- Two per quadcopter, 30,000 a year.
- It joins the front and rear arms on one side and stops them swinging toward each other about their roots.
- Datum: craft centre, x outward to the side, y along the craft, in mm. The arms run out at 45°, along y = ±x, and their tops are level.
- Fixing to each arm: M3 bolts at (121, ±101) and (112.5, ±92.5).
- Three motor leads lie on top of each arm, up to 4.5 either side of its middle line, and must stay free.
- Load: each motor's torque, up to 0.67 N m, turns its arm about its root bolts near (28, ±28). Both arms push on the brace.
- It works outdoors, in the propellers' air.

The push is small: 0.67 N m over the 89 mm from root to brace is about 7.5 N. Buckling matters more than strength.

I use a strip of 2 mm phenolic laminate, routed flat. It is 13 mm wide in the middle. Over the 185 mm between its inner bolts, and with the ends taken as free to turn, it buckles at π² x 7,000 x 8.7 / 185² = 17.6 N. That is twice the load, and the two bolts at each end add to it.

The strip widens to 17.5 mm toward its ends to give the bolt holes an edge. Each end is cut at 45°, parallel to the arm and 9 mm from its middle line, so 4.5 mm stays free beside the leads. A tapered slot near each end still leaves about 11 mm of laminate across the strip.

The part in build123d (millimetres):

```python
"""Brace."""

import math
from build123d import *

PLATE_T = 2  # thickness of the brace
M3_HOLE = 3.2
BRACE_OUT, BRACE_IN, BRACE_WAIST = 125.5, 108, 112.5  # x of its edges
BRACE_CLEAR = 9  # its ends stand this far from the arm's middle
BRACE_BOLTS = [(121, 101), (112.5, 92.5)]
BRACE_SLOT = [(118.3, 78, 4.8), (118.8, 60, 3.4)]  # x, y and width of the slot's two ends

back = BRACE_CLEAR * math.sqrt(2)
(x0, y0, w0), (x1, y1, w1) = BRACE_SLOT
with BuildPart() as brace:
    with BuildSketch() as outline:
        with BuildLine():
            Polyline((BRACE_IN, BRACE_IN - back), (BRACE_OUT, BRACE_OUT - back), (BRACE_OUT, back - BRACE_OUT), (BRACE_IN, back - BRACE_IN))
            ThreePointArc((BRACE_IN, back - BRACE_IN), (BRACE_WAIST, 0), (BRACE_IN, BRACE_IN - back))
        make_face()
        fillet(outline.vertices(), 2.5)
        for end in (1, -1):
            with Locations([(x, end * y) for x, y in BRACE_BOLTS]):
                Circle(M3_HOLE / 2, mode=Mode.SUBTRACT)
            with BuildLine():
                Line((x0 - w0 / 2, end * y0), (x1 - w1 / 2, end * y1))
                ThreePointArc((x1 - w1 / 2, end * y1), (x1, end * (y1 - w1 / 2)), (x1 + w1 / 2, end * y1))
                Line((x1 + w1 / 2, end * y1), (x0 + w0 / 2, end * y0))
                ThreePointArc((x0 + w0 / 2, end * y0), (x0, end * (y0 + w0 / 2)), (x0 - w0 / 2, end * y0))
            make_face(mode=Mode.SUBTRACT)
    extrude(amount=PLATE_T, dir=(0, 0, 1))

result = brace.part
```
